Please cover the outer half of a robot's wrist fork, x > 0. Zero is where the wrist's hinge axis x crosses the forearm's axis z, which points to the elbow.

Under the cover is a metal arm from x = 27.5 to 34.7, 28 mm wide, with a round end of 18 mm radius at the hinge. It runs up to a 54 mm disc at z = 60 to 66. The disc's rim has M3 threads at z = 63, 26.4 mm from the z axis, 65 degrees to each side of x. The hand's drum, 62 mm across and ending at x = 25, swings 60 degrees each way inside the fork. The forearm's sleeve ends at z = 66.7; it is 79.6 mm along x and 63 along y, with 25 mm corners, and the fork turns 90 degrees each way against it, about z. A 56 mm cap with a 20 mm spigot closes the hinge side. It gets splashed and bumped. 120 a year.

The shape has to pass from a round hinge into a rounded oblong, and is hollow throughout. I print it in PA12 and paint it; for 120 a year no mould is worth making.

At the hinge it is a hub of 32 mm radius whose outer face lies at x = 40. With a 2.5 mm wall, 2.8 mm stays free over the metal arm. The hub's inner edge stands at x = 26, 1 mm from the swinging drum. In front and behind, the gap runs up to z = 33, which keeps the sleeve's edges about 12 mm from the drum. The outer rim is rounded by 3.5 mm, so it slides off door frames.

Upward the hub flows into a half sleeve that meets the forearm's section and stops at z = 65.3, 1.4 mm short of it. Two sunk screws hold it to the disc. A 20.2 mm hole centres the cap. The rim's rounding stops at 3.5 mm for the cap's sake: it leaves a flat of 57 mm, and the 56 mm cap lies wholly on it. A 6 mm rounding leaves only 52 mm: the cap's edge then overhangs by 2 mm, with up to 0.3 mm open beneath, and can catch there.

CAD program (CadQuery, mm):

```python
"""Wrist fork outer cover."""

import math
import cadquery as cq

FOREARM = 186
WALL, SEAM = 2.5, 0.2  # covers: wall, and half the gap between two halves
COVER_SEAT = 2.5
COVER_PAD = 11
COVER_ANGLES = (65, 295)  # cover screws round the link's foot, on this half
CLEAR = 3.4  # M3, ISO 273, medium

OD, LENGTH = 54, 55  # wrist drive
PLATE = 5.5  # thickness of the links' cheeks
REACH = FOREARM - (56 + 9) - LENGTH - 6  # from the axis to the foot's inner face
THICK = 6
FOOT_R = 27
CAP_PIN = 20
WRIST_FORK_ROWS = ((0, 39.8, 28, 11), (36, 39.8, 30, 14), (65.3, 39.8, 31.5, 25))  # height, half sizes along x and y, corner
HUB = 32
CROTCH = 33  # how far the gap between the cheeks runs

WIDE = LENGTH / 2 + PLATE + 7  # half the fork's width
NEAR = LENGTH / 2 - 1.5  # inner face of the near cheek
GAP = OD / 2 + 5.5


def pins(places, d, low, high):
    """A cylinder on the z axis of each place."""
    result = cq.Workplane()
    for place in places:
        result = result.add(cq.Workplane(place).workplane(offset=low).circle(d / 2).extrude(high - low))
    return result.combine()


def section(z, x, y, r, full=0.5523):
    """A rounded oblong at height z; full is 0.55 for corners that are quarter ellipses, more for fuller ones."""
    k = r * (1 - full)
    return (
        cq.Workplane("XY", origin=(0, 0, z))
        .moveTo(x - r, -y)
        .bezier([(x - k, -y), (x, k - y), (x, r - y)], includeCurrent=True)
        .lineTo(x, y - r)
        .bezier([(x, y - k), (x - k, y), (x - r, y)], includeCurrent=True)
        .lineTo(r - x, y)
        .bezier([(k - x, y), (-x, y - k), (-x, y - r)], includeCurrent=True)
        .lineTo(-x, r - y)
        .bezier([(-x, k - y), (k - x, -y), (r - x, -y)], includeCurrent=True)
        .close()
        .val()
    )


def faired(rows, count=200):
    """Many rows at even steps, on curves that pass through the given ones and never overshoot them."""
    steps = [math.hypot(b[0] - a[0], max(abs(v - u) for u, v in zip(a[1:3], b[1:3]))) for a, b in zip(rows, rows[1:])]
    rates = [[(v - u) / h for u, v in zip(a, b)] for a, b, h in zip(rows, rows[1:], steps)]
    slopes = [rates[0], *([2 * p * q / (p + q) if p * q > 0 else 0 for p, q in zip(a, b)] for a, b in zip(rates, rates[1:])), rates[-1]]
    out = []
    for i in range(count + 1):
        s, k = i * sum(steps) / count, 0
        while k < len(steps) - 1 and s > steps[k]:
            s, k = s - steps[k], k + 1
        t, h = s / steps[k], steps[k]
        out.append([
            (1 + 2 * t) * (1 - t) ** 2 * a + t * (1 - t) ** 2 * h * p + t * t * (3 - 2 * t) * b + t * t * (t - 1) * h * q
            for a, b, p, q in zip(rows[k], rows[k + 1], slopes[k], slopes[k + 1])
        ])
    return out


def body(rows, wall=0.0):
    """A smooth solid through rows. With a wall: the room inside it, which runs past both ends."""
    fine = faired(rows)
    last = len(fine) - 1
    count = 2 * len(rows) + 2
    picked = []
    for n in range(count + 1):
        i = round(n * last / count)
        a, (z, x, y, r), b = fine[max(i - 1, 0)], fine[i], fine[min(i + 1, last)]
        in_x, in_y = (wall * math.hypot(1, (b[j] - a[j]) / (b[0] - a[0])) for j in (1, 2))
        picked.append([z, x - in_x, y - in_y, r - wall])
    if wall > 0:
        picked[0][0] -= 0.3
        picked[-1][0] += 0.3
    return cq.Workplane(obj=cq.Solid.makeLoft([section(*row) for row in picked]))


def puck(r, low, high, edge):
    """A drum about x with a rounded end."""
    return cq.Workplane("YZ", origin=(low, 0, 0)).circle(r).extrude(high - low).faces(">X").edges().fillet(edge)


# Cover screws on flats of the link's foot
screws = []
for angle in COVER_ANGLES:
    c, s = math.cos(math.radians(angle)), math.sin(math.radians(angle))
    screws.append(cq.Plane(
        origin=((FOOT_R - 0.6) * c, (FOOT_R - 0.6) * s, REACH + THICK / 2),
        xDir=(0, 0, 1),
        normal=(c, s, 0),
    ))

# The room inside, less a pad for each cover screw
room = (
    body(WRIST_FORK_ROWS, WALL)
    .union(puck(HUB - WALL, 0, WIDE - WALL, 3.5))
    .cut(pins(screws, COVER_PAD, 1.2, 90))
)

# A round cheek that flows into a sleeve, with sunk screw holes
# the near cheek's rounding leaves a flat that carries the whole cap
shell = (
    body(WRIST_FORK_ROWS)
    .union(puck(HUB, NEAR - 1, WIDE, 3.5))
    .cut(room)
    .union(pins(screws, 7, 0, 1.5))
    .cut(pins(screws, CLEAR, -1, 3))
    .cut(pins(screws, 6.6, COVER_SEAT, 95))
)

# The gap between the cheeks
opening = [(-60, CROTCH), (-20, CROTCH), (0, 20), (20, CROTCH), (60, CROTCH), (60, -60), (-60, -60)]
gap = (
    cq.Workplane("YZ")
    .circle(GAP)
    .extrude(NEAR)
    .union(cq.Workplane("YZ").polyline(opening).close().extrude(NEAR))
)
cap_hole = cq.Workplane("YZ").circle((CAP_PIN + 0.2) / 2).extrude(WIDE + 1)

# The outer half
half = cq.Workplane("YZ", origin=(SEAM, 0, 0)).rect(200, 200).extrude(100)

result = shell.cut(gap).cut(cap_hole).intersect(half)
```
